Please design the floor plate for an indoor exhibit that stands on a single pole. Everything above the plate weighs about 3.6 kg, and the whole may not pass 15 kg. It must not tip when pushed sideways with 20 N, 600 mm over the floor. Allow 1.5 N m for a head that hangs off-centre.

Datum is the pole's axis. The pole's flange is 8 mm thick and comes with four M5 x 16 bolts on a 52 mm circle, the first at 75° from x. A cable gland, M16 x 1.5 with 8 mm of thread, goes in from above at x = -140. Its leads run underneath and rise through a push-in grommet for a 14 mm hole on the axis. Four stick-on rubber feet, 20 mm across and 8 mm high, go underneath. We need five plates a year.

The plate's weight and width are what stop the exhibit from tipping, so it is steel: a disc of 400 x 10 mm weighs 9.8 kg and brings the total to about 13.4 kg. With the feet on a 360 mm circle the tipping line lies 127 mm from the axis. 13.4 x 9.81 x 0.127 = 16.7 N m; less 1.5, that stands 25 N at 600 mm. Aluminium of the same size would weigh 3.4 kg and tip at well under 20 N.

The thickness also serves the threads. The M5 bolts reach 8 mm into the plate and the gland's 8 mm of thread fits in full, so neither needs a nut underneath, where there is only the feet's height. The shape is flat, which suits laser cutting. Drilling and tapping in a jig follow for the M5 and M16 threads, and the plate is powder coated against rust and scuffs.

The part in OpenSCAD (millimetres):

```openscad
// Base plate.

$fn = 96;

BASE_D = 400;
BASE_T = 10;
BASE_WIRE_D = 14;
BASE_GLAND_X = -140;
FLANGE_CIRCLE = 52;
GLAND_M = 16;

linear_extrude(BASE_T)
    difference() {
        circle(d = BASE_D, $fn = 360);
        circle(d = BASE_WIRE_D);
        for (i = [0:3])
            rotate(75 + 90 * i)
                translate([FLANGE_CIRCLE / 2, 0])
                    circle(2.5);  // M5
        translate([BASE_GLAND_X, 0])
            circle(d = GLAND_M);  // M16 x 1.5
    }
```
